- Carries a servo motor's rotor at 3,000 rpm. Datum: the output shoulder; depths run back from it.
- Reducer hub: 19 mm j6, 35 mm long in front; key 6 × 6 × 22, M6 end thread.
- Seal lip: 24 mm, between 2.5 and 9.5.
- Bearings: 6205 (25 mm bore) 13 to 28; 6204 (20 mm) 174 to 188, held by an M20 × 1 nut and tab washer.
- Rotor packs: bore 32.02 mm, 40 to 118, key 5 × 5 × 56; a 5 mm ring, bore 32, at each end. Pack height varies.
- Brake hub: 25 mm bore, 136 to 152, key 8 × 7 × 14, circlip.
- Resolver rotor: 12 mm bore, 196 to 212, key 3 × 3 × 10 in line with the rotor's; behind it a 2 mm spacer, a tab washer and an M10 × 0.75 nut.
- A cover begins at 220.5.
- Loads: 22 N m; 600 N across at mid shaft end, 200 N along.
- 2,000 a year.

Everything has to slide on from one end or the other, so the diameters step down both ways from a 37 mm collar at depth 31 to 35. The shaft is turned from C45, which can be hardened locally: the seal's 24 mm track is induction hardened, then the seats are ground between centres. The inside corners beside the seats have a radius of 0.3 mm, because no wheel can grind a sharp one, and a turning shaft would crack there first. It is small enough to clear the chamfers of rings, hubs and bearings.

The output keyway is the weakest section. On the 15.5 mm circle left beside it, 22 N m gives 30 MPa of shear and the side load 16 MPa of bending, 54 MPa together.

The rotor seat is 32.08 h5, tight in packs and rings. It runs on to depth 128, past the rear ring, so that ring can be pressed home on packs of any height.

All keyways lie in one plane, which fixes the resolver's angle to the magnets. The M20 thread runs out under the bearing's corner, so the tab washer sits on full diameter. The tail ends at 219.5, 1 mm short of the cover.

The model, in build123d:

```python
"""Shaft. z = 0 is the output shoulder, and depths run back from it along -z. The seal's track is hardened, then ground."""

from math import radians, tan
from build123d import *

PITCH = {3: 0.5, 4: 0.7, 5: 0.8, 6: 1}
DRILL_POINT = 140
LEAD_IN = 0.5
SLIP_PLAY = 0.03
BEARING_GRIP = 0.01
KEY_GRIP = 0.02
RING_GRIP = 0.08
SHEET_T = 0.5
SHEETS = 156
CORE_Z, CORE_L = -40, SHEETS * SHEET_T
CORE_MIDDLE_Z, CORE_END_Z = CORE_Z - CORE_L / 2, CORE_Z - CORE_L
ROTOR_BORE = 32
RING_T = 5
REAR_RING_Z = CORE_END_Z - RING_T
FRONT_BEARING, FRONT_BEARING_Z = (25, 33.6, 52, 15), -28  # 6205: bore, inner ring, outside, width
REAR_BEARING, REAR_BEARING_Z = (20, 28.6, 47, 14), -188  # 6204
SEAL_BORE = 24
BEARING_NUT = (20, 26, 32, 6, 4)  # DIN 981 KM4: thread, face, outside, thickness, width of the slots
TAB_WASHER_T, TAB_SLOT_DEPTH = 1, 1.7  # DIN 5406 MB
REAR_SHOULDER_Z = REAR_BEARING_Z + REAR_BEARING[3]
CARRIER_Z = REAR_SHOULDER_Z
CARRIER_L = 36
HUB_Z, HUB_L, HUB_BORE = -152, 16, 25
HUB_CIRCLIP, CIRCLIP_PLAY = (23.9, 1.2), 0.1  # DIN 471 25
RESOLVER_L = 16
RESOLVER_BORE = 12
RESOLVER_FLANGE_T = 2
RESOLVER_Z = CARRIER_Z - CARRIER_L - RESOLVER_FLANGE_T
SPACER_T, RESOLVER_NUT = 2, (10, 13.5, 18, 4, 3)  # DIN 981 KM0
SHAFT_D, SHAFT_L = 19, 35  # j6
SHAFT_THREAD, FRONT_CENTRE, REAR_CENTRE = 16, 6.5, 3.5  # DIN 332: end hole M6 and two centres
SHOULDER_D, COLLAR_D, COLLAR_L, PILOT_D = 31, 37, 4, 31.6
CORNER_R = 0.3  # left by the grinding wheel; it clears the chamfers of rings, hubs and bearings
TAIL_D, TAIL_Z, UNDERCUT_W, UNDERCUT_DEPTH = RESOLVER_NUT[0], -219.5, 2, 0.8
OUTPUT_KEY, OUTPUT_KEY_Z, OUTPUT_KEY_FLOOR = (6, 6, 22), 19, 6  # DIN 6885 A
BRAKE_KEY, BRAKE_KEY_Z, BRAKE_KEY_FLOOR = (8, 7, 14), HUB_Z + HUB_L / 2, 8.5  # DIN 6885 A
ROTOR_KEY, ROTOR_KEY_FLOOR = (5, 5, 56), 13  # DIN 6885 A
RESOLVER_KEY, RESOLVER_KEY_Z, RESOLVER_KEY_FLOOR = (3, 3, 10), RESOLVER_Z + RESOLVER_L / 2, 4.2  # DIN 6885 A
HANGING = (Align.CENTER, Align.CENTER, Align.MAX)


def chamfered(corners):
    """A turned contour as (radius, z) points, from corners (diameter, z) or (diameter, z, chamfer)."""
    spots = [Vector(corner[0] / 2, corner[1]) for corner in corners]
    points = []
    for k, corner in enumerate(corners):
        if len(corner) == 2:
            points.append(spots[k])
        else:
            points += [spots[k] + (spots[j] - spots[k]).normalized() * corner[2] for j in (k - 1, (k + 1) % len(spots))]
    return [(point.X, point.Y) for point in points]


def half_section(corners):
    """The half section of a turned shape, to be revolved about z."""
    with BuildSketch(Plane.XZ) as section:
        Polygon(*chamfered(corners), align=None)
    return section.sketch


def drilled(diameter, depth):
    """A blind hole with the drill's point, from z = 0 down."""
    point = diameter / 2 / tan(radians(DRILL_POINT / 2))
    with BuildPart() as hole:
        revolve(half_section([(0, 0), (0, -depth - point), (diameter, -depth), (diameter, 0)]))
    return hole.part


def core_depth(size, thread):
    return thread + 2.5 * PITCH[size]


def tapped(size, thread):
    """A blind tapped hole, from z = 0 down."""
    with BuildPart() as hole:
        add(drilled(size - PITCH[size], core_depth(size, thread)))
        Cylinder(size / 2, thread, align=HANGING)
    return hole.part


COLLAR_Z = CORE_Z + RING_T
SEAL_TRACK_Z = FRONT_BEARING_Z + FRONT_BEARING[3] + 1
PILOT_Z = REAR_RING_Z - 5  # the seat runs on, so that the rear ring is pressed home on packs of any height
NUT_Z = REAR_BEARING_Z - TAB_WASHER_T
RESOLVER_SHOULDER_Z = RESOLVER_Z + RESOLVER_L
TAIL_WASHER_Z = RESOLVER_Z - SPACER_T
TAIL_THREAD_Z = TAIL_WASHER_Z + 0.5
FRONT_JOURNAL_D, REAR_JOURNAL_D = FRONT_BEARING[0] + BEARING_GRIP, REAR_BEARING[0] + BEARING_GRIP
CORE_SEAT_D, HUB_SEAT_D, RESOLVER_SEAT_D = ROTOR_BORE + RING_GRIP, HUB_BORE - SLIP_PLAY, RESOLVER_BORE - SLIP_PLAY
SHAFT_FRONT = [
    (0, SHAFT_L), (SHAFT_D, SHAFT_L, 1), (SHAFT_D, 0), (SEAL_BORE - 1, 0), (SEAL_BORE, -1.5), (SEAL_BORE, SEAL_TRACK_Z),
    (FRONT_JOURNAL_D, SEAL_TRACK_Z - LEAD_IN), (FRONT_JOURNAL_D, FRONT_BEARING_Z), (SHOULDER_D, FRONT_BEARING_Z),
    (SHOULDER_D, COLLAR_Z + COLLAR_L), (COLLAR_D, COLLAR_Z + COLLAR_L, LEAD_IN), (COLLAR_D, COLLAR_Z)]
SHAFT_REAR = [
    (0, TAIL_Z), (TAIL_D, TAIL_Z, UNDERCUT_DEPTH), (TAIL_D, TAIL_THREAD_Z + UNDERCUT_W),
    (RESOLVER_SEAT_D, TAIL_THREAD_Z + UNDERCUT_W, LEAD_IN), (RESOLVER_SEAT_D, RESOLVER_SHOULDER_Z),
    (REAR_BEARING[0], RESOLVER_SHOULDER_Z, UNDERCUT_DEPTH), (REAR_BEARING[0], NUT_Z), (REAR_JOURNAL_D, NUT_Z + 1),
    (REAR_JOURNAL_D, REAR_SHOULDER_Z), (HUB_SEAT_D, REAR_SHOULDER_Z, 0.3), (HUB_SEAT_D, HUB_Z + HUB_L),
    (PILOT_D, HUB_Z + HUB_L, LEAD_IN), (PILOT_D, PILOT_Z - 1), (CORE_SEAT_D, PILOT_Z), (CORE_SEAT_D, COLLAR_Z)]
SEAT_CORNERS = [  # inside corners beside the ground seats: diameter, z
    (SHAFT_D, 0), (SEAL_BORE, SEAL_TRACK_Z), (FRONT_JOURNAL_D, FRONT_BEARING_Z), (CORE_SEAT_D, COLLAR_Z),
    (HUB_SEAT_D, HUB_Z + HUB_L), (REAR_JOURNAL_D, REAR_SHOULDER_Z), (RESOLVER_SEAT_D, RESOLVER_SHOULDER_Z)]
SHAFT_GROOVES = [  # floor diameter, rear wall, width
    (TAIL_D - 2 * UNDERCUT_DEPTH, TAIL_THREAD_Z, UNDERCUT_W),
    (HUB_CIRCLIP[0], HUB_Z - HUB_CIRCLIP[1] - CIRCLIP_PLAY, HUB_CIRCLIP[1] + CIRCLIP_PLAY)]
KEYWAYS = [  # width, floor over the axis, rear end, front end
    *[(width - KEY_GRIP, floor, z - length / 2, z + length / 2) for (width, _, length), z, floor in (
        (OUTPUT_KEY, OUTPUT_KEY_Z, OUTPUT_KEY_FLOOR), (ROTOR_KEY, CORE_MIDDLE_Z, ROTOR_KEY_FLOOR),
        (BRAKE_KEY, BRAKE_KEY_Z, BRAKE_KEY_FLOOR), (RESOLVER_KEY, RESOLVER_KEY_Z, RESOLVER_KEY_FLOOR))],
    *[(width, thread / 2 - TAB_SLOT_DEPTH, end - width, washer + width / 2 + 0.5)
      for (thread, *_, width), end, washer in ((BEARING_NUT, RESOLVER_SHOULDER_Z, REAR_BEARING_Z), (RESOLVER_NUT, TAIL_Z, TAIL_WASHER_Z))]]

end_hole = tapped(6, SHAFT_THREAD)
with BuildPart() as shaft:
    revolve(half_section(SHAFT_REAR + SHAFT_FRONT[::-1]))
    fillet([shaft.edges().sort_by_distance((0, diameter / 2, z))[0] for diameter, z in SEAT_CORNERS], CORNER_R)
    for floor, z, width in SHAFT_GROOVES:
        revolve(half_section([(floor, z), (COLLAR_D, z), (COLLAR_D, z + width), (floor, z + width)]), mode=Mode.SUBTRACT)
    for width, floor, rear, front in KEYWAYS:
        with BuildSketch(Plane((0, floor, (rear + front) / 2), x_dir=(0, 0, 1), z_dir=(0, 1, 0))):
            SlotOverall(front - rear, width)
        extrude(amount=COLLAR_D, mode=Mode.SUBTRACT)
    with Locations((0, 0, SHAFT_L)):
        add(end_hole, mode=Mode.SUBTRACT)
    for end, depth in ((SHAFT_L, -FRONT_CENTRE), (TAIL_Z, REAR_CENTRE)):
        revolve(half_section([(0, end), (2 * abs(depth) * tan(radians(30)), end), (0, end + depth)]), mode=Mode.SUBTRACT)

result = shaft.part
```
